A mower's cutting deck rises and falls on swinging cranks. This part ends the stroke in both directions, one on each side. Measure inward from the side wall's inner face and downward from the frame rail's underside.

- Fix to the wall and to the rail, which covers the first 25 mm inward and has its lower edges rounded to 4 mm.
- At the lowest cut, catch a crank that lies 26.5 to 34.5 mm inward. Its sloping underside arrives level with the rail's underside.
- At the highest cut, meet the deck's flat top 13 mm below the rail. That flat begins 31 mm inward.
- Take 3.3 kN from the crank, directed about 49 degrees below horizontal and forward, should the height adjuster let go in a 3 g jolt.

The stop sits outdoors above wet grass. We need 800 a year.

One small bar can serve both ends of the stroke if its height equals the gap left at the highest cut. I make it 13 mm high, so the deck meets its underside while the crank lands on its upper edge.

It reaches 40 mm from the wall. That covers the crank with 5.5 mm to spare and gives the deck 7 mm of flat contact.

The rail's flat underside ends 21 mm from the wall, so the crank's centre lies 9.5 mm beyond it. With 8 mm thickness, 3.3 kN gives about 250 MPa at one corner of the section, counting both directions of bending. S235 yields at 235 MPa, so the nose may take a slight set in that rare case, but it holds. The shape is a plain rectangle cut by laser, with 2 mm radii on the free corners. The square end butts against the wall for welding.

CAD program (build123d, mm):

```python
"""Lift stop. Under the rail: the rear crank lands on its nose at the lowest cut, the deck meets its underside at the highest. x runs inward from the wall, y upward from the stop's underside, which lies 13 below the rail's."""

from math import acos, sin, tan
from build123d import *

HEAVY = 8
TUBE_H = 60
RAIL_TOP = 312
RAIL_LOW = RAIL_TOP - TUBE_H
CUT = 59
CUT_HIGH = 150
DECK_Z = CUT + 89  # height of the deck's top above the ground at a cut of 59
STOP_LOW, STOP_REACH = DECK_Z + CUT_HIGH - CUT, 40  # lift stop


def outline(*corners, mode=Mode.ADD):
    """Adds a polygon to the open sketch; a third number rounds that corner."""
    points, ends, edges = [Vector(*c[:2]) for c in corners], [], []
    for k, (here, corner) in enumerate(zip(points, corners)):
        a, b = (points[k - 1] - here).normalized(), (points[(k + 1) % len(points)] - here).normalized()
        r, half = sum(corner[2:]), acos(a.dot(b)) / 2
        ends.append((here + a * (r / tan(half)), here + b * (r / tan(half))))
        if r:
            edges.append(Edge.make_three_point_arc(ends[-1][0], here + (a + b).normalized() * (r / sin(half) - r), ends[-1][1]))
    edges += [Edge.make_line(p[1], q[0]) for p, q in zip(ends, ends[1:] + ends[:1]) if (p[1] - q[0]).length > 1e-6]
    face = Face(Wire(edges))
    add(face if face.normal_at().Z > 0 else -face, mode=mode)


top = RAIL_LOW - STOP_LOW
with BuildPart() as stop:
    with BuildSketch():
        outline((0, 0), (STOP_REACH, 0, 2), (STOP_REACH, top, 2), (0, top))
    extrude(amount=HEAVY)

result = stop.part
```
